Back, lower (entry) wall and upper wall of a sealed outdoor box for solar wiring. Datum: centre of the back's outer face; x across, z toward the door.

- Outline 280 mm across x and 279 mm between the two walls. Separate side walls of the same section close it at x = ±140.
- Door: same outline, skirts ending at z = 100. Its half-round foam bead, 10 wide and 5 high, runs 16 mm inside the outline with its crest at z = 119.8. Press it by 25 to 40%, with no cut edge in it.
- A 230 × 224 mm panel must pass the opening.
- Entries in the lower wall: twelve M12 at x = -112 to 48, pitch 32, z = 31 and 64; two M20 at x = 89, z = 28 and 68; one M16 at x = 118, z = 48.
- Cable tug 90 N. Outdoors, IP65, must not burn.
- Mass counts: the whole box must be light enough for one person.
- 3,000 a year.

The wall must not burn and must stay light, so this is 1.2 mm mild steel, laser-cut, folded and powder-coated. Back and both walls are one blank, which leaves no seam along the lower edge.

Each wall rises to a shoulder at z = 97, 3 mm below the door's skirt. It steps in so that its inner face lies 20 mm inside the outline, rises again, and turns outward in an 8 mm lip. The opening between the two rims is 239 mm, enough for the 224 mm panel.

The lip's top lies at z = 121.55 and presses the bead by 1.75 mm, or 35%. At that depth the bead touches from about 12.2 mm inside the outline. The lip's cut edge lies at 12.0, just clear of it.

The ends of shoulder, rim and lip are mitred to meet the side walls for a corner weld. Entry holes are 0.5 mm over their threads, because the coat takes some of that back. The back itself has no holes.

The model, in build123d:

```python
"""Body."""

from build123d import *

W = 280
D = 279
H = 126
T = 1.2  # sheet and inside bend radius
SEAM = 0.05  # edges meet corner to corner so far apart; the dressed bead is left out
SHOULDER_Z, SHOULDER_W, LIP = 97, 20, 8
GASKET_T = 5
SQUEEZE = 0.35
RIM_Z = H - T - GASKET_T * (1 - SQUEEZE)
WALL_LINE = [(T, SHOULDER_Z - T, T), (SHOULDER_W, SHOULDER_Z - T, 2 * T), (SHOULDER_W, RIM_Z, 2 * T), (SHOULDER_W - LIP, RIM_Z, 0)]
STRINGS = 6
INPUT_X = [-112 + 32 * i for i in range(STRINGS)]
PLUS_Z, MINUS_Z = 64, 31
INPUT_THREAD = 12
OUTPUT_THREAD, OUTPUTS = 20, [(89, 68), (89, 28)]
EARTH_THREAD, EARTH_ENTRY = 16, (118, 48)
ENTRY_PLAY = 0.5  # gland holes M20 and M16, PV panel holes M12; the coat leaves 0.3
ENTRY_HOLES = [(x, z, d + ENTRY_PLAY) for x, z, d in [
    *[(x, z, INPUT_THREAD) for z in (PLUS_Z, MINUS_Z) for x in INPUT_X],
    *[(x, z, OUTPUT_THREAD) for x, z in OUTPUTS], (*EARTH_ENTRY, EARTH_THREAD)]]
DOWN = (Align.CENTER, Align.CENTER, Align.MAX)


def folded_wall(length, foot):
    """A wall along x from z = foot up, its outer face on y = 0, mitred at both ends for a corner weld."""
    line = [(T, foot, 0), *WALL_LINE]
    with BuildLine(Plane.YZ.offset(-length / 2)) as section:
        FilletPolyline([p[:2] for p in line], radius=[p[2] for p in line[1:-1]])
    left, right = (Plane((side * (length / 2 - SEAM), 0, 0), z_dir=(-side, -1, 0)) for side in (-1, 1))
    skin = Shell([Face.extrude(edge, (length, 0, 0)).split(left).split(right) for edge in section.edges()])
    return Solid.thicken(skin, -T * skin.faces().sort_by(Axis.Y)[0].normal_at().Y)


def pierce(face, holes):
    for x, z, d in holes:
        with Locations(face.location * Pos(x, z)):
            Cylinder(d / 2, T, align=DOWN, mode=Mode.SUBTRACT)


with BuildPart() as body:
    with BuildSketch(Plane.YZ):
        with Locations((0, 3 * T)):
            RectangleRounded(D, 6 * T, 2 * T)
            RectangleRounded(D - 2 * T, 4 * T, T, mode=Mode.SUBTRACT)
    extrude(amount=W / 2 - T - SEAM, both=True)
    split(bisect_by=Plane.XY.offset(2 * T), keep=Keep.BOTTOM)
    wall = folded_wall(W, 2 * T)
    with Locations(Pos(0, -D / 2), Pos(0, D / 2) * Rot(Z=180)):
        add(wall)
    pierce(Plane.XZ.offset(D / 2), ENTRY_HOLES)

result = body.part
```
